The motor box of a pool robot is closed by a flat cover, and this part seals the joint against 0.5 bar of water from outside. It lies in a groove 3.6 mm wide and 2.3 mm deep, whose centre line is a rectangle of 78.8 x 224.8 mm with corners of 12.4 mm radius; sixteen screws outside it, at most 44 mm apart, pull the cover down until it rests on the box's flange. The box may be opened for repair, the water is chlorinated at 5 to 35 °C, and one is needed for each of 30,000 robots a year.

A closed ring has no joint that could leak, and at this volume a mould for it is justified. I press it from silicone, which stays soft and can be used again after a repair.

The section is 2.2 mm wide and 3 mm high. The cover closes the groove to 2.3 mm, which squeezes the ring by 23 %. That leaves some reserve where the cover bows a little between screws. The section fills about three quarters of the groove, so the rubber can spread sideways and does not hold the cover off the flange.

The edges are rounded by 0.8 mm, which helps it into the groove. The mould parts half way up the sides, so the flash lies away from the two faces that seal.

CAD program (CadQuery, mm):

```python
"""Gasket."""

import cadquery as cq

BOX_X = (-18, 60)
BOX_HALF = 112
BOX_TOP = 116
BOX_CORNER = 12
GROOVE, GROOVE_DEEP, CORD = (-1.4, 2.2), 2.3, (2.2, 3)


def box_outline(grow):
    return (
        cq.Workplane("XY", origin=(sum(BOX_X) / 2, 0, BOX_TOP - GROOVE_DEEP))
        .rect(BOX_X[1] - BOX_X[0] + 2 * grow, 2 * (BOX_HALF + grow))
        .extrude(CORD[1])
        .edges("|Z")
        .fillet(BOX_CORNER + grow)
    )


middle = sum(GROOVE) / 2
gasket = (
    box_outline(middle + CORD[0] / 2)
    .cut(box_outline(middle - CORD[0] / 2))
    .faces("|Z")
    .edges()
    .fillet(0.8)
)

result = gasket
```
